Design the housing of a twin-piston air slide, 500 a year, for 10.3 bar in dusty shops. From the middle of its lower front edge (x across, y rearward, z up), the piston axes lie at x ±18.25, z 22.2; their seals suit 23.81 mm bores from y 26.3 to 138.8. The housing is 165.1 mm long. Each bore end takes a closure with a 25.36 mm pilot 16.2 mm deep, whose O-ring lies 10.2 mm deep, a 26.8 mm flange reaching 5 mm deep, a VH-106 retaining ring outside it, and a 21 mm neck to 21.55 mm. Two 1/8 NPT fittings on +x each feed one end of both bores. Switches for a 5.2 mm slot clamp into -x. Centred below are four 1/4-20 screws (69.85 x 101.6 mm) and two 5/16 in dowels 101.6 mm apart in y. A 10 mm stop hits the front at x 0, z 32.5 with 8 kN.

Bores and closure seats must share their axes, so each bore and its two seats are bored in one set-up; only the bore is then honed. I mill the body from 6061-T6 bar to 82.55 x 38.1 mm and hard anodise it for the sliding seals. The 38.1 mm height keeps the stop's land on the face. Bores and seats are cut 0.03 mm large because the coat closes them.

The seats run 24.3 mm deep, past the closures' necks. That leaves an air space 19 mm from each end, just where the ports enter. A 4.75 mm drilling continues from each port through the web into the far seat, so no cross-hole needs a plug. Ramps of 30° lead the piston seals from seat to bore.

Base screws stand outside the bores, dowels between them. Above the seats there is 3.2 mm, where 10.3 bar causes only about 4 MPa. The T-slot is 5 mm deep and leaves 6.1 mm to the far bore.

The part in build123d (millimetres):

```python
"""Body."""

from math import radians, tan
from build123d import *

IN = 25.4
EDGE = 0.3  # broken edges
LEAD = 0.5  # lead-in at the mouth of a seat
RAMP = 30  # degrees, of the edges that seals are pushed over
DRILL_POINT = 140  # degrees, at the end of a drilled hole
SHAFT_SPAN = 36.5
AXIS_Z = 7 / 8 * IN
BODY_W, BODY_L, BODY_H = 3.25 * IN, 6.5 * IN, 1.5 * IN
ANODISE = 0.03  # the hard coat closes a hole by its own thickness, so bores and seats are cut that much larger
BORE, BORE_LEAD = 15 / 16 * IN, 0.6  # honed, with a ramp for the piston seals at each end
MOUTH_D, MOUTH_DEPTH = 17 / 16 * IN, 5.1  # takes the closure's flange and ring
SEAT_D, SEAT_DEPTH = 1 * IN, 24.3  # centres the closure; the air enters here, clear of the piston seals' lips
RING_GROOVE_D, RING_GROOVE_W, RING_GROOVE_START = 28.1, 0.8, 2.6  # for a VH-106 retaining ring once anodised
RING_GROOVE_END = RING_GROOVE_START + RING_GROOVE_W
PORT_FROM_END = 3 / 4 * IN
PORT_YS = (PORT_FROM_END, BODY_L - PORT_FROM_END)
PORT_D = 10.29
PORT_MOUTH = 10.7
PORT_DEPTH = 12.0  # the taper tap's tip at gauge size; it runs out into the seat, and the whole 10.3 wall is threaded
PORT_DRILL, PORT_DRILL_DEPTH = 8.75, 15.0
PASSAGE_D, PASSAGE_DEPTH = 4.75, BODY_W / 2 + SHAFT_SPAN / 2 - BORE / 4  # ends in the far seat
SLOT_OPENING, SLOT_W, SLOT_LIP, SLOT_DEPTH = 5.2, 6.5, 1.5, 5.0  # standard T-slot for cylinder switches, along the far side
MOUNT_SPAN_X, MOUNT_SPAN_Y = 2.75 * IN, 4 * IN
MOUNT_D = 1 / 4 * IN
MOUNT_DEPTH = 9.5
MOUNT_DRILL, MOUNT_DRILL_DEPTH, MOUNT_MOUTH = 5.1, 13.5, 7.0
DOWEL_D, DOWEL_DEPTH, DOWEL_MOUTH = 8.0, 8.0, 8.8  # slip fit for 5/16 in dowels once anodised
DOWEL_DRILL, DOWEL_DRILL_DEPTH = 7.7, 9.0
ON_END = (Align.CENTER, Align.CENTER, Align.MIN)
SUNK = (Align.CENTER, Align.CENTER, Align.MAX)


def point_length(d, angle=DRILL_POINT):
    return d / 2 / tan(radians(angle / 2))


def sink(d, depth=0.0, angle=90):
    """A countersink or a drill's point, d across at that depth under the current places."""
    with Locations(Location((0, 0, -depth))):
        Cone(0, d / 2, point_length(d, angle), align=SUNK, mode=Mode.SUBTRACT)


def drill(d, depth):
    """A blind drilled hole under the current places."""
    Cylinder(d / 2, depth, align=SUNK, mode=Mode.SUBTRACT)
    sink(d, depth, DRILL_POINT)


front = Plane((0, 0, AXIS_Z), x_dir=(1, 0, 0), z_dir=(0, -1, 0))
rear = Plane((0, BODY_L, AXIS_Z), x_dir=(1, 0, 0), z_dir=(0, 1, 0))
side = Plane((BODY_W / 2, 0, AXIS_Z), x_dir=(0, 1, 0), z_dir=(1, 0, 0))
base = Plane((0, BODY_L / 2, 0), x_dir=(1, 0, 0), z_dir=(0, 0, -1))
with BuildPart() as body:
    Box(BODY_W, BODY_L, BODY_H, align=(Align.CENTER, Align.MIN, Align.MIN))
    chamfer(body.edges(), EDGE)
    # Two cylinder bores
    with Locations(front), GridLocations(SHAFT_SPAN, 0, 2, 1):
        Hole((BORE + ANODISE) / 2, BODY_L)
    # Closure seats with their ramps and ring grooves
    with Locations(front, rear), GridLocations(SHAFT_SPAN, 0, 2, 1):
        CounterBoreHole((SEAT_D + ANODISE) / 2, MOUTH_D / 2, MOUTH_DEPTH, SEAT_DEPTH)
        sink(MOUTH_D + 2 * EDGE)
        sink(SEAT_D + 2 * LEAD, MOUTH_DEPTH, 2 * RAMP)
        sink(BORE + 2 * BORE_LEAD, SEAT_DEPTH, 2 * RAMP)
        with Locations((0, 0, -RING_GROOVE_END)):
            Cylinder(RING_GROOVE_D / 2, RING_GROOVE_W, align=ON_END, mode=Mode.SUBTRACT)
    # 1/8 NPT ports: the front one retracts, the rear one extends
    with Locations(side), Locations([(y, 0) for y in PORT_YS]):
        Hole(PORT_D / 2, PORT_DEPTH)
        drill(PORT_DRILL, PORT_DRILL_DEPTH)
        Hole(PASSAGE_D / 2, PASSAGE_DEPTH)
        sink(PORT_MOUTH)
    # Slot for the end-of-stroke switches
    with BuildSketch(front):
        with Locations((SLOT_LIP - BODY_W / 2, 0)):
            Rectangle(SLOT_LIP, SLOT_OPENING, align=(Align.MAX, Align.CENTER))
            Rectangle(SLOT_DEPTH - SLOT_LIP, SLOT_W, align=(Align.MIN, Align.CENTER))
    extrude(amount=-BODY_L, mode=Mode.SUBTRACT)
    # Mounting threads and dowel holes in the base
    with Locations(base):
        with GridLocations(MOUNT_SPAN_X, MOUNT_SPAN_Y, 2, 2):
            Hole(MOUNT_D / 2, MOUNT_DEPTH)
            drill(MOUNT_DRILL, MOUNT_DRILL_DEPTH)
            sink(MOUNT_MOUTH)
        with GridLocations(0, MOUNT_SPAN_Y, 1, 2):
            Hole(DOWEL_D / 2, DOWEL_DEPTH)
            drill(DOWEL_DRILL, DOWEL_DRILL_DEPTH)
            sink(DOWEL_MOUTH)

result = body.part
```
